- Cover a motor's fan and guide its air forward along the frame's fins. No finger may reach the fan.
- Datum: the motor axis and the frame's rear face, where the fins end. "Behind" means away from the frame.
- Fan: 124 mm across, from 24 to 66 mm behind.
- Fin tips: 69 mm from the axis on four sides, 70.5 mm on the diagonals, 74.8 mm at the farthest corners.
- Fixing points: four lugs on the diagonals, their outer faces 71.8 mm from the axis, with M4 threads 15 mm behind.
- On one side the terminal box stands from 69.8 mm outward. It reaches 1.5 mm behind at its foot, and further from 76.8 mm outward.
- Room: a mounting plate lies 100 mm below the axis; the cover may end up to 137 mm behind.
- Dusty halls up to 40 °C, hosed down, two shifts a day.
- Volume: 3,000 a year.

- **Eight flats, 146 mm across:** they follow the fin tips. A round cover with the same 71.8 mm inside radius would mask the corner fins, which reach 74.8 mm.
- **Drawn from 1.2 mm DC01 sheet:** one seamless shell, stiff enough to be tumbled, then painted against wash water. The flats meet in 22 mm radii so that the sheet can draw, and run out into a round back.
- **Grille:** 69 holes of 8 mm on a 10 mm pitch give about 3,500 mm² of inlet. A 12 mm test finger cannot enter. They are punched last, because drawing would distort them.
- **Fan clearance:** 9.8 mm at the flats and behind the blades, about 7.6 mm at the blades' rear corners.
- **Front rim:** 1 mm behind the frame. At the terminal box it is cut back 2 mm more, which leaves 1.5 mm between them.
- **Fixing:** four 4.5 mm holes, 14 mm from the rim, on the lugs.
- **To be tested:** the gaps between fins and rim, with a finger probe.

The model, in FreeCAD:

```python
"""Cowl.

Z = 0 is the front rim, 1 mm behind the frame's rear face. Z points away from the frame; the terminal box lies toward +Y.
COWL_Y, COWL_SCREW_Y and BOX_Y (the box's middle) are places along the motor, where the frame's rear face is at 352.
"""

import math

import FreeCAD as App
import Part
from FreeCAD import Vector

CLEARANCE = {3: 3.4, 4: 4.5, 5: 5.5, 6: 6.6, 8: 9}
FIN_REACH = 69
COWL_Y, COWL_LENGTH, COWL_FLATS, COWL_SHEET = 353, 76, 146, 1.2  # the sheet is stiff enough to be tumbled
COWL_SCREW_Y = 367  # the lugs' M4 threads, 15 mm behind the frame
GRILLE_HOLE, GRILLE_PITCH, GRILLE_RADIUS = 8, 10, 45
BOX_Y = 322
BOX = (64, 60)


def cowl_screw_places(radius):
    """On the diagonals, pointing outward, at z = 0."""
    angles = [math.radians(45 + 90 * k) for k in range(4)]
    outward = [Vector(math.cos(a), math.sin(a), 0) for a in angles]
    return [(direction * radius, direction) for direction in outward]


def cowl_form(inset):
    """The cowl's outside, or what lies so far within it: eight flats that run out into a round back."""
    corner = (COWL_FLATS / 2 - inset) / math.cos(math.radians(22.5))
    angles = [math.radians(22.5 + 45 * k) for k in range(8)]
    section = [Vector(corner * math.cos(a), corner * math.sin(a), 0) for a in angles]
    form = Part.Face(Part.makePolygon(section + section[:1])).extrude(Vector(0, 0, COWL_LENGTH))
    upright = [e for e in form.Edges if abs(e.Vertexes[0].Z - e.Vertexes[-1].Z) > 1]
    form = form.makeFillet(22 - inset, upright)

    top = COWL_LENGTH - inset
    side = [
        Vector(0, 0, 0),
        Vector(90 - 1.2 * inset, 0, 0),
        Vector(90 - 1.2 * inset, 0, COWL_LENGTH - 42),
        Vector(64 - 0.55 * inset, 0, top),
        Vector(0, 0, top),
    ]
    back = Part.Face(Part.makePolygon(side + side[:1])).revolve(Vector(0, 0, 0), Vector(0, 0, 1), 360)
    rim = [e for e in back.Edges if isinstance(e.Curve, Part.Circle) and abs(e.CenterOfMass.z - top) < 0.01]
    back = back.makeFillet(7 - inset, rim)
    return form.common(back)


def grille():
    spots = [(i * GRILLE_PITCH, j * GRILLE_PITCH) for i in range(-5, 6) for j in range(-5, 6)]
    return [spot for spot in spots if math.hypot(*spot) < GRILLE_RADIUS]


cowl = cowl_form(0).cut(cowl_form(COWL_SHEET))

holes = [Part.makeCylinder(GRILLE_HOLE / 2, 4, Vector(x, y, COWL_LENGTH - 2)) for x, y in grille()]
for place, direction in cowl_screw_places(COWL_FLATS / 2):
    base = place - direction * 3 + Vector(0, 0, COWL_SCREW_Y - COWL_Y)
    holes.append(Part.makeCylinder(CLEARANCE[4] / 2, 6, base, direction))
cowl = cowl.cut(holes)

# the rim is trimmed back at the terminal box
trim = Part.makeBox(COWL_FLATS, 10, BOX_Y + BOX[0] / 2 + 1 - COWL_Y, Vector(-COWL_FLATS / 2, FIN_REACH, 0))
cowl = cowl.cut(trim)

result = cowl.removeSplitter()
Part.show(result)
```
